A drone's camera ball tilts between two side plates, and on the side without a motor a small housing has to hold its bearing and keep spray out of it. The plate is 5 mm aluminium with a hole bored to suit, up to 36 mm; its inner face passes the ball with 1.5 mm to spare, so nothing may stand out on that side, while 25 mm is free outside. The housing takes a 17 x 26 x 5 mm bearing whose outer face lies 10 mm out from the plate's inner face, and next to the ball a 20 x 26 x 4 mm lip seal; the bearing carries about 50 N in a hard landing, and we need 24 a year.

Bearing and seal have the same outside diameter, so one plain bore holds both. It is 26.03 mm right through a length of 10 mm: 4 for the seal, 5 for the bearing and 1 between them. With no shoulder inside, the bore is finished in one pass and both seats are truly in line.

The bearing's thin outer ring would be squeezed by a press fit. The 0.03 mm of play is for retaining compound, which easily holds 50 N.

The body is 32 mm in diameter, which leaves 3 mm of wall. It fills the plate's 5 mm and ends flush with its inner face, clear of the ball. Outside, a 38 mm flange rests on the plate and sets the depth while the glue cures.

It is turned from 6061-T6 bar, the same kind of metal as the plate, so heat doesn't strain the joint. The bore's edges are chamfered 0.3 mm to lead in bearing and seal.

CAD program (build123d, mm):

```python
"""Idler housing."""

from functools import cache
from build123d import *

YOKE_T = 5
IDLER_HOUSING = (32, 38, 10)
DRIVE_BEARING = (17, 26, 5, 19.9)
DRIVE_SEAT = DRIVE_BEARING[1] + 0.03  # the thin outer rings are bonded with retaining compound


def turned(*profile):
    """A body of revolution about Z, from its corners (radius, z)."""
    return Solid.revolve(Face(Wire.make_polygon([(r, 0, z) for r, z in profile])), 360, Axis.Z)


@cache
def make_idler_housing():
    """Bonded into the idler plate: holds the far bearing behind its lip seal"""
    (d, flange, length), seat = IDLER_HOUSING, DRIVE_SEAT / 2
    with BuildPart() as housing:
        add(turned((seat + 0.3, 0), (d / 2 - 0.4, 0), (d / 2, 0.4), (d / 2, YOKE_T), (flange / 2, YOKE_T), (flange / 2, length - 0.5), (flange / 2 - 0.5, length), (seat + 0.3, length), (seat, length - 0.3), (seat, 0.3)))
    return housing.part


result = make_idler_housing()
```
